- Gives a small two-wheel-drive car its grip on smooth floors, desks, paper mats and 1:12 ramps.
- Axle 32.5 mm above the floor; sizes below are from the axle and the wheel's middle plane.
- Rim to fit: 54 diameter, 14.4 wide, with 0.4 chamfers at its edges. Ribs on the rim reach radius 29.7 and span 5.1 to each side of the middle.
- The car's side wall is 11.5 inboard of the middle plane and must stay clear.
- Weight on each tyre 2.1 N; drive torque up to 0.08 N m.
- Must stay on the rim without glue, and be replaceable by hand.
- Needed: 6,000 a year.

Stalled torque pushes with 0.08/0.0325 = 2.5 N against 2.1 N of weight. To pass all of that to the floor takes a friction coefficient of 1.2, so the tread needs all the grip it can get. Natural rubber gives up to about 1 on a clean, dry floor and less on paper or dust, so the tyres slip before the motors stall. The 1:12 ramp asks far less: the car weighs 5.1 N, so each tyre pushes with 5.1/12/2 = 0.2 N, a coefficient of 0.1. Moulding forms the tread and the hollow inside in one step.

The tyre is 65 in diameter and 15 wide, which leaves 4 mm to the car's wall. It is a shell: 2.8 thick at the centre rib, with two beads 2.4 wide that drop in beside the rim's ribs. The beads are moulded to 52.4 and stretch 3% on the 54 rim, so friction holds them. To leave the mandrel, a bead must stretch from radius 26.2 to 29.7, about an eighth, which the rubber allows.

The crown falls 0.8 towards the shoulders, so a light car runs mainly on the centre rib. Thirty pitches of cross grooves, cut to 1.3 below the top of that rib, leave 1.5 of rubber beneath them.

CAD program (FreeCAD, mm):

```python
"""Tyre. Origin: on the axle, in the wheel's middle plane; the axle lies along z."""

import math
import FreeCAD as App
import Part
from FreeCAD import Vector

WHEEL_D = 65
TYRE_W = 15
RIM_D = 54
TYRE_WALL, TYRE_SIDE = 2.8, 2.4  # a hollow shell
TYRE_STRETCH = 0.8  # its beads are moulded so much under the rim's radius
CROWN_DROP, SHOULDER_R = 0.8, 1.2
TREAD_PITCHES, TREAD_DEPTH, GROOVE_W = 30, 1.3, 0.8
RING_GROOVE_AT, RING_GROOVE_W, RING_GROOVE_DEPTH = 2.9, 0.5, 0.7
SIPE_FROM, SIPE_SLANT = 1.2, 0.8
CENTRE_RIB_HALF, CENTRE_RIB_STEP = 1.1, 0.2
BLOCK_U_FROM, BLOCK_U_W = 3.9, 4.2
HUB_RIB_R = WHEEL_D / 2 - TYRE_WALL
HUB_RIB_HALF = TYRE_W / 2 - TYRE_SIDE

ORIGIN, AXLE = Vector(0, 0, 0), Vector(0, 0, 1)
crown, half, bead = WHEEL_D / 2, TYRE_W / 2, RIM_D / 2 - TYRE_STRETCH
step = math.pi * WHEEL_D / TREAD_PITCHES


def tread_pitch():
    """The grooves of one pitch: round the tyre, and across it."""
    w, top = GROOVE_W / 2, RING_GROOVE_AT + half
    # cross groove, which runs on aslant up to the centre rib
    cross = [(-w, top), (-w, RING_GROOVE_AT), (SIPE_SLANT - w, SIPE_FROM),
             (SIPE_SLANT + w, SIPE_FROM), (w, RING_GROOVE_AT), (w, top)]
    # U in the shoulder block
    outer, inner = BLOCK_U_W / 2, BLOCK_U_W / 2 - GROOVE_W
    top, floor = BLOCK_U_FROM + half, BLOCK_U_FROM + GROOVE_W
    block_u = [(-outer, top), (-outer, BLOCK_U_FROM), (outer, BLOCK_U_FROM), (outer, top),
               (inner, top), (inner, floor), (-inner, floor), (-inner, top)]
    grooves = []
    for at, outline in ((-step / 4, cross), (step / 4, block_u)):
        for side in (1, -1):
            points = [Vector(crown - TREAD_DEPTH, at + y, side * z) for y, z in outline]
            face = Part.Face(Part.makePolygon(points + points[:1]))
            grooves.append(face.extrude(Vector(2 * TREAD_DEPTH, 0, 0)))
    return grooves


# the crown's arc, from its rise over the tyre's width
rise = CROWN_DROP - CENTRE_RIB_STEP
arc_r = (half ** 2 + rise ** 2) / (2 * rise)
arc_x = crown - CENTRE_RIB_STEP - arc_r


def on_crown(z):
    """The point of the crown's arc at height z."""
    return Vector(arc_x + math.sqrt(arc_r ** 2 - z ** 2), 0, z)


def crown_arc(z1, z2):
    """The piece of the crown's arc between two heights."""
    return Part.Arc(on_crown(z1), on_crown((z1 + z2) / 2), on_crown(z2)).toShape()


# shoulder, tangent to the crown and to the side
shoulder_z = half - SHOULDER_R
shoulder_x = arc_x + math.sqrt((arc_r - SHOULDER_R) ** 2 - shoulder_z ** 2)
shoulder_a = math.atan2(shoulder_z, shoulder_x - arc_x)
shoulder_mid = (shoulder_a + math.pi / 2) / 2
shoulder_top = shoulder_z + SHOULDER_R * math.sin(shoulder_a)
side_end = Vector(shoulder_x, 0, half)
shoulder = Part.Arc(
    on_crown(shoulder_top),
    Vector(shoulder_x + SHOULDER_R * math.cos(shoulder_mid), 0, shoulder_z + SHOULDER_R * math.sin(shoulder_mid)),
    side_end,
).toShape()

# upper half of the section, from the centre rib round to the hub side
ring_low, ring_high = RING_GROOVE_AT - RING_GROOVE_W / 2, RING_GROOVE_AT + RING_GROOVE_W / 2
ring_r = crown - RING_GROOVE_DEPTH
upper = [Part.makeLine(Vector(crown, 0, CENTRE_RIB_HALF), on_crown(CENTRE_RIB_HALF))]  # centre rib
upper.append(crown_arc(CENTRE_RIB_HALF, ring_low))
upper += Part.makePolygon([on_crown(ring_low), Vector(ring_r, 0, ring_low),
                           Vector(ring_r, 0, ring_high), on_crown(ring_high)]).Edges
upper += [crown_arc(ring_high, shoulder_top), shoulder]
upper += Part.makePolygon([side_end, Vector(bead, 0, half), Vector(bead, 0, HUB_RIB_HALF),
                           Vector(HUB_RIB_R, 0, HUB_RIB_HALF)]).Edges
lower = [e.mirror(ORIGIN, AXLE) for e in reversed(upper)]
hub_side = Part.makeLine(Vector(HUB_RIB_R, 0, HUB_RIB_HALF), Vector(HUB_RIB_R, 0, -HUB_RIB_HALF))
rib_top = Part.makeLine(Vector(crown, 0, -CENTRE_RIB_HALF), Vector(crown, 0, CENTRE_RIB_HALF))
section = Part.Face(Part.Wire(upper + [hub_side] + lower + [rib_top]))

# start the revolution in a cross groove, so that its seam splits no tread block
section.rotate(ORIGIN, AXLE, -math.degrees(math.asin(step / 4 / crown)))
tyre = section.revolve(ORIGIN, AXLE, 360)

pitch = tread_pitch()
grooves = []
for i in range(TREAD_PITCHES):
    for groove in pitch:
        turned = groove.copy()
        turned.rotate(ORIGIN, AXLE, i * 360 / TREAD_PITCHES)
        grooves.append(turned)

result = tyre.cut(grooves)
Part.show(result)
```
